Two of these stand upright in a quadcopter's nose, 14 mm apart, and hold the pilot's camera between them. Positions are (y, height): y from the craft's centre, nose negative; height from the deck's upper face.

- The camera clamps with one M2 screw a side at (-29, 11.4) and must tilt. Its lens reaches 11.8 mm from the pivot. Shorter cameras need the pivot at y = -33.2.
- The deck is 3 mm thick. The roof is 1.5 mm thick, its underside at 23, its front edge at y = -30. Both can be given openings.
- Posts behind reach forward to y = -22.8.
- Propeller blades sweep a 44.5 mm radius about an upright axis 53 mm to the side at y = -53, at heights of 11 to 16.
- Falls onto grass.
- 6,000 a year.

The blades leave little width beside the camera, so the piece is a flat 2 mm plate of 7075-T6, laser-cut and anodised. Its front edge reaches y = -40.6, about level with the lens, to take knocks beside it; the blades then pass at 1.3 mm.

No screw fixes it to deck or roof. A 6 mm tab enters the deck and a 3 mm tab the roof, and closing the roof traps both. Each tab is 0.2 mm shorter than its plate is thick, so it never stands proud. A lug ahead of the roof's front edge backs up the upper tab. Round reliefs of 1.2 mm at the tab roots let the shoulders seat flat.

There are two 2.2 mm pivot holes, 4.2 mm apart, for the two camera lengths. The slot that joins them is 1.6 mm wide, too narrow for the M2 screw to slide along. Two windows save mass.

The part in OpenSCAD (millimetres):

```openscad
// Side plate. Drawn flat: its x is the craft's y, its y the height over the deck.

$fn = 96;

M2_CLEAR = 2.2;
BOTTOM_T = 3;
TOP_T = 1.5;
SIDE_T = 2;
POST_L = 23;
CAMERA_Y = -29;
CAMERA_H = 11.4;
SIDE_H = POST_L + TOP_T;
// tabs and their corner reliefs
FOOT_TAB = [-32, -26];
HEAD_TAB = [-28.2, -25.2];
TAB_PLAY = 0.2;
RELIEF_D = 1.2;
SIDE_FRONT = [[-33.8, 0, 0], [-33.8, 6.3, 1], [-40.4, 8.1, 1.5], [-41, 17.7, 12],
              [-33.4, 23.1, 1], [-32.4, SIDE_H, 0.6], [-30.3, SIDE_H, 0.4], [-30.3, POST_L, 0]];
SIDE_REAR = [[-24, POST_L, 0], [-24, 21.7, 0.5], [-27.4, 19.2, 1.5],
             [-23.6, 14.7, 4], [-24.3, 5.7, 8], [-24.3, 0, 0]];
SIDE_WINDOWS = [
    [[-37.2, 15.9, 0.6], [-29.3, 15.9, 0.8], [-29.3, 20.7, 0.8], [-32.4, 20.7, 2]],
    [for (c = [[-1, 2.1], [1, 2.1], [1, 7.5], [-1, 7.5]]) [CAMERA_Y + c[0] * 2.4, c[1], 0.8]]
];
// leads to a second pivot hole, for shorter cameras
CAMERA_SLOT = 4.2;
CAMERA_SLOT_W = 1.6;

function xy(c) = [c[0], c[1]];
function unit(v) = v / norm(v);

// Points of the arc of radius r that rounds corner p between its neighbours a and b.
function corner_arc(a, p, b, r) =
    let (
        u = unit(a - p),
        v = unit(b - p),
        half = acos(u * v) / 2,
        centre = p + unit(u + v) * r / sin(half),
        start = p + u * r / tan(half) - centre,
        from = atan2(start[1], start[0]),
        turn = sign(u[1] * v[0] - u[0] * v[1]) * (180 - 2 * half),
        steps = ceil($fn * abs(turn) / 360) + 1
    )
    [for (i = [0 : steps]) let (t = from + turn * i / steps) centre + r * [cos(t), sin(t)]];

// A face from corners [x, y, radius].
module rounded(corners) {
    n = len(corners);
    polygon([
        for (i = [0 : n - 1])
            let (p = xy(corners[i]), r = corners[i][2])
            each r == 0
                ? [p]
                : corner_arc(xy(corners[(i + n - 1) % n]), p, xy(corners[(i + 1) % n]), r)
    ]);
}

module outline() {
    rounded(concat(SIDE_FRONT, SIDE_REAR));
    translate([FOOT_TAB[0], -(BOTTOM_T - TAB_PLAY)])
        square([FOOT_TAB[1] - FOOT_TAB[0], BOTTOM_T - TAB_PLAY]);
    translate([HEAD_TAB[0], POST_L])
        square([HEAD_TAB[1] - HEAD_TAB[0], TOP_T - TAB_PLAY]);
}

module reliefs() {
    inset = RELIEF_D * 0.35;
    roots = [[FOOT_TAB[0] - inset, -inset], [FOOT_TAB[1] + inset, -inset],
             [HEAD_TAB[0] - inset, POST_L + inset], [HEAD_TAB[1] + inset, POST_L + inset],
             [SIDE_FRONT[len(SIDE_FRONT) - 1][0] + inset, POST_L + inset]];
    for (root = roots)
        translate(root) circle(d = RELIEF_D);
}

module camera_slot() {
    translate([CAMERA_Y - CAMERA_SLOT / 2, CAMERA_H]) {
        square([CAMERA_SLOT, CAMERA_SLOT_W], center = true);
        for (s = [-1, 1])
            translate([s * CAMERA_SLOT / 2, 0]) circle(d = M2_CLEAR);
    }
}

linear_extrude(height = SIDE_T)
    difference() {
        outline();
        reliefs();
        for (window = SIDE_WINDOWS) rounded(window);
        camera_slot();
    }
```
